- The moving plate of a spring-applied motor brake. Springs press it on a friction disc; a magnet draws it back.
- Travel along the axis: 0.15 mm when new, 0.25 mm when worn.
- The magnet's poles face it: an inner ring of 13 to 25 mm diameter and an outer one of 38 to 48 mm. It must pull well over the springs' 91 N.
- Six springs bear on it on a 43 mm circle, at 0, 60, 120 degrees and so on.
- Three fixed collars, 4 mm thick, on the same circle at 30, 150 and 270 degrees, must stop it from turning under 0.48 Nm with little play.
- At 90 degrees a fixed arm and socket, 6.2 mm wide, stand from 17.4 mm off the axis outward.
- The friction disc is 36 mm across, and a 12 mm shaft turns in the middle.
- 120 °C; 20,000 a year.

The plate must carry flux, lie flat and slide on three collars. Low-carbon DC01 is magnetically soft and stamps well. Both faces are ground, because the whole travel is only 0.15 mm, and zinc guards against rust.

It is 48 mm across to cover the outer pole, with a 13 mm bore round the shaft. Thickness follows from the flux that crosses at the inner pole's edge. At 3 mm that section is 236 mm², which at 1.6 T allows a pull of about 240 N. A 2 mm plate would choke it to about 110 N, hardly above the springs.

Three notches 4.12 mm wide, open at the rim, run on the collars. Their 0.06 mm a side lets the plate turn only 0.16 degrees, and each collar takes about 7 N. A fourth notch, 7 mm wide, clears the arm and socket.

The model, in CadQuery:

```python
"""Armature."""

import math

import cadquery as cq

BRAKE_D = 48
BRAKE_BORE = 13
BRAKE_CIRCLE = 43
ARMATURE_T = 3
SPACER_ANGLE = 30
SPACER_D = 4
SPACER_NOTCH = SPACER_D + 0.12
ARM_Y = 18
ARM_T = 1.2
ARM_NOTCH = 7


def armature():
    """Three notches guide it on the collars, and the fourth clears the coil's socket."""
    socket_notch = (
        cq.Workplane("XY")
        .center(0, ARM_Y - ARM_T + 0.2 + 10 / 2)
        .rect(ARM_NOTCH, 10)
        .extrude(ARMATURE_T)
        .edges("|Z")
        .fillet(1)
    )
    return (
        cq.Workplane("XY")
        .circle(BRAKE_D / 2)
        .circle(BRAKE_BORE / 2)
        .extrude(ARMATURE_T)
        .polarArray(BRAKE_CIRCLE / 2 + 3, SPACER_ANGLE, 360, 3)
        .slot2D(6.2 + SPACER_NOTCH, SPACER_NOTCH)
        .cutBlind(ARMATURE_T)
        .cut(socket_notch)
        .edges("|Z")
        .filter(
            lambda e: math.hypot(e.Center().x, e.Center().y) > BRAKE_D / 2 - 0.01
            and e.Center().y ** 2 > 0.01
        )
        .fillet(1)
    )


result = armature()
```
